One lid is needed for the sensor box on top of a desert rover. Position and mobile-network aerials sit in the box below it, and it must not screen them.

- The box is 138 x 70 mm outside, with 2 mm corner radii.
- From its middle, eight 2.2 mm tapping screws stand at (±64.5, ±30.5) and (±22, ±28.5). Their heads are 4.2 mm across and 1.8 mm high, and should not stand proud.
- Collars round the screws hold the lid 1 mm above the walls, on a foam gasket 1.5 mm thick when free.
- Four tabs of the box, 26 mm long and 2 mm thick, rise along the long edges at x = ±35. They end 6 mm above the walls, and should finish level with the lid's top.
- Full sun, sand, showers.

Metal would blind the aerials, so the lid is acrylic, which also stands sun well. A flat outline with holes suits the laser, and a single lid needs no tool.

The tabs end 6 mm above the walls and the lid starts at 1 mm, so 5 mm sheet finishes level with them. That thickness also lets the screw heads sink: counterbores 4.5 mm across and 2 mm deep leave 3 mm of acrylic under each head. They are milled after cutting, since the laser only cuts through.

Four notches, 26.6 mm long and 2.3 mm deep, take the tabs with 0.3 mm of play all round. The tabs thus guide the lid into place, and the 2.5 mm screw holes then centre it, with 0.15 mm of play round each screw.

Along the edges the collars limit the squeeze, so the screws cannot bend the lid down onto the gasket.

The part in CadQuery (millimetres):

```python
"""Sensor lid."""

import cadquery as cq

M2_CLEAR = 2.3
WALL = 2
BOSS_D = 7
BOX_R = 2
SENSOR_BOX = (138, 70, 39)
SENSOR_LID_T = 5
LID_TABS = (35, 26)
TAB_PLAY = 0.3
LID_MID_SCREWS = (44, 57)
LID_COUNTERBORE = (4.5, 2)


def corners(length, width, x=0, y=0):
    return [(x + i * length / 2, y + k * width / 2) for i, k in ((-1, -1), (1, 1), (-1, 1), (1, -1))]


def lid_screws(size):
    return corners(size[0] - BOSS_D - WALL, size[1] - BOSS_D - WALL)


MID_SCREWS = corners(*LID_MID_SCREWS)
SENSOR_LID_SCREWS = lid_screws(SENSOR_BOX) + MID_SCREWS
TABS = corners(2 * LID_TABS[0], SENSOR_BOX[1])


def notched_outline():
    """The sensor box's outline, with room for its tabs."""
    notches = (
        cq.Workplane("XY")
        .pushPoints(TABS)
        .rect(LID_TABS[1] + 2 * TAB_PLAY, 2 * (WALL + TAB_PLAY))
        .extrude(SENSOR_LID_T)
        .edges("|Z")
        .fillet(TAB_PLAY)
    )
    return (
        cq.Workplane("XY")
        .rect(*SENSOR_BOX[:2])
        .extrude(SENSOR_LID_T)
        .edges("|Z")
        .fillet(BOX_R)
        .cut(notches)
    )


def make_sensor_lid():
    """Clear; its screws' heads lie under its top."""
    d, depth = LID_COUNTERBORE
    return (
        notched_outline()
        .faces(">Z")
        .workplane(origin=(0, 0, 0))
        .pushPoints(SENSOR_LID_SCREWS)
        .cboreHole(M2_CLEAR + 0.2, d, depth)
    )


result = make_sensor_lid()
```
